- This piece carries a camera at the nose of a quadcopter, under the frame's lower plate.
- Datum: frame centre, x across, y toward the tail; the nose is at negative y.
- It fixes to three M3 threaded posts above the plate, at (±39, -141) and (0, -106) mm. The plate has clearance holes there, and its front edge is at y = -144 in the middle.
- Camera screws: M3, in rows at x = ±10, adjustable fore and aft. One more M3 screw goes on the centreline near y = -170.
- Camera weight: 5.9 N, acting no further forward than y = -162.
- Ahead of y = -151, shields leave 66.5 mm between them. Leg feet cover x = 20 to 50 and y = -121 to -111 on each side.
- Dry outdoor use; 300 needed yearly.

Three posts in a triangle suggest the outline: a wide root across the front pair, a tail to the rear one, and a tongue forward for the camera. It is routed flat from 1.5 mm carbon-fibre phenolic laminate and clamps against the lower plate; the camera's weight presses its tail up against that plate.

The tongue narrows from 42 to 31 mm, well inside the shields. Two slots, 26 mm long and 3.2 mm wide, let the camera slide by about 15 mm, until its screw heads meet the lower plate's edge; a 9 mm cross slot takes the front screw, which then fixes the camera fore and aft. With the camera at their front end, the tongue's root sees 5.9 N x 13.4 mm over 35.6 mm of net width, about 6 MPa.

The tail tapers to 14 mm so that it passes between the leg feet, with 0.6 mm beside each. The tongue's front corners have a 4 mm radius, since they stick out where hands reach.

The part in build123d (millimetres):

```python
"""Gimbal tray."""

from build123d import *

SHEET = 1.5
CORNER_R = 1.5
M3_CLEAR = 3.2
NOSE_POSTS = [(-39, -141), (39, -141), (0, -106)]
TRAY_TONGUE = [(15.5, -177), (21, -149)]
TRAY_ROOT = [(44, -147), (44, -135), (24, -129), (7, -100)]
TRAY_TIP_R = 4
TRAY_SLOT = (10, -151, 26)  # x, y, length
TRAY_EYE_Y, TRAY_EYE_L = -170.5, 9


def both_sides(points):
    return [(side * x, y) for x, y in points for side in (1, -1)]


def whole(half):
    """A symmetric outline from its right half."""
    return half + [(-x, y) for x, y in reversed(half) if x]


x, y, length = TRAY_SLOT
with BuildPart() as tray:
    with BuildSketch() as outline:
        Polygon(*whole(TRAY_TONGUE + TRAY_ROOT), align=None)
        fillet(outline.vertices().group_by(Axis.Y)[0], TRAY_TIP_R)
        fillet([v for v in outline.vertices() if v.Y > TRAY_EYE_Y], CORNER_R)
        with Locations(*both_sides([(x, y)])):
            SlotOverall(length, M3_CLEAR, rotation=90, mode=Mode.SUBTRACT)
        with Locations((0, TRAY_EYE_Y)):
            SlotOverall(TRAY_EYE_L, M3_CLEAR, mode=Mode.SUBTRACT)
        with Locations(*NOSE_POSTS):
            Circle(M3_CLEAR / 2, mode=Mode.SUBTRACT)
    extrude(amount=SHEET)

result = tray.part
```
